- A pivot for the drive rod on the tail of a robot's forearm.
- Forearm: a channel 18 mm wide outside, with 2 mm aluminium flanges and a reamed 6.00 mm hole through both, countersunk to 6.6 mm on the rod's side. The pin goes in from the rod's side and must not stand out on the other.
- Rod bearing: 4 mm bore, 4 mm wide; inner ring 5.6 mm outside, outer ring 7.9 mm inside. Its inner ring must be clamped 2.5 mm off the flange, and the outer ring must stay free.
- Load: 67 N across the bearing, whose middle is 4.5 mm from the flange.
- The pin itself doesn't turn. Classroom air; 2,000 a year.

The rod pulls beside the forearm, so the pin is held in both flanges. Its shank is 6.04 mm, a 0.04 mm press in the reamed holes, and 18 mm long so that it ends flush. A 0.3 mm chamfer starts it straight.

The head sets the bearing's place. It is 2.5 mm high and 7 mm across: wide enough to back the whole inner ring and to stop on the flange, and small enough to clear the outer ring.

An M4 thread in the head takes the clamping screw, 7.5 mm deep. At the flange the section is then a tube of 6.04 by 4 mm. 67 N x 4.5 mm over 17.5 mm³ makes 17 MPa, little for brass.

C360 is turned from bar: it cuts fast and threads cleanly. The 3.3 mm tapping drill goes right through, so chips can leave at the far end.

The model, in CadQuery:

```python
"""Tail pin."""

import cadquery as cq

LEAD_IN, SMALL_EDGE = 0.3, 0.2
PIVOT_BEARING = (4, 9, 4, 10.3, 1, 5.6, 7.9)  # F684ZZ
PIVOT_W = PIVOT_BEARING[2]
PIVOT_REACH = PIVOT_W - PIVOT_BEARING[4]  # from a bearing's plain end to its flange
PIN_SEAT, PIN_PRESS, PIN_HEAD_D, NEAR_TAP = 6, 0.04, 7, 7.5
CLINCH_H = 2
SERVO_UP = 10
EAR_T = 2.5
COLLAR_H = 1.6
SPLINE_H = 3.8
SERVO_TIP = SERVO_UP + COLLAR_H + SPLINE_H
HORN_FLOOR = 1.6
HORN_FACE = SERVO_TIP + HORN_FLOOR
NUT_T = 5
DECK_W = 60
CHEEK_Y = DECK_W / 2
UPPER_W = 2 * (CHEEK_Y + EAR_T - HORN_FACE)
FORE_W = 18
CRANK_T = 3
CRANK_Y = UPPER_W / 2 + NUT_T
DRIVE_ROD_Y = CRANK_Y - CRANK_T - CLINCH_H - PIVOT_BEARING[4]
TAIL_PIN = (DRIVE_ROD_Y - PIVOT_REACH - FORE_W / 2, FORE_W)


def pivot_pin(head, shank, hollow=False):
    """Its head stands on z = 0, and an inner ring is clamped on to it."""
    r, rim, c = (PIN_SEAT + PIN_PRESS) / 2, PIN_HEAD_D / 2, SMALL_EDGE
    pin = (
        cq.Workplane("XZ")
        .polyline([(0, -shank), (r - LEAD_IN, -shank), (r, LEAD_IN - shank), (r, 0), (rim, 0), (rim, head - c), (rim - c, head), (0, head)])
        .close()
        .revolve(360, (0, 0), (0, 1))
    )
    top = cq.Plane(origin=(0, 0, head))
    pin = pin.cut(cq.Workplane(top).circle(4 / 2).extrude(-NEAR_TAP))  # M4
    if hollow:
        pin = pin.cut(cq.Workplane(top).circle(3.3 / 2).extrude(-(head + shank)))
    return pin


result = pivot_pin(*TAIL_PIN, hollow=True)
```
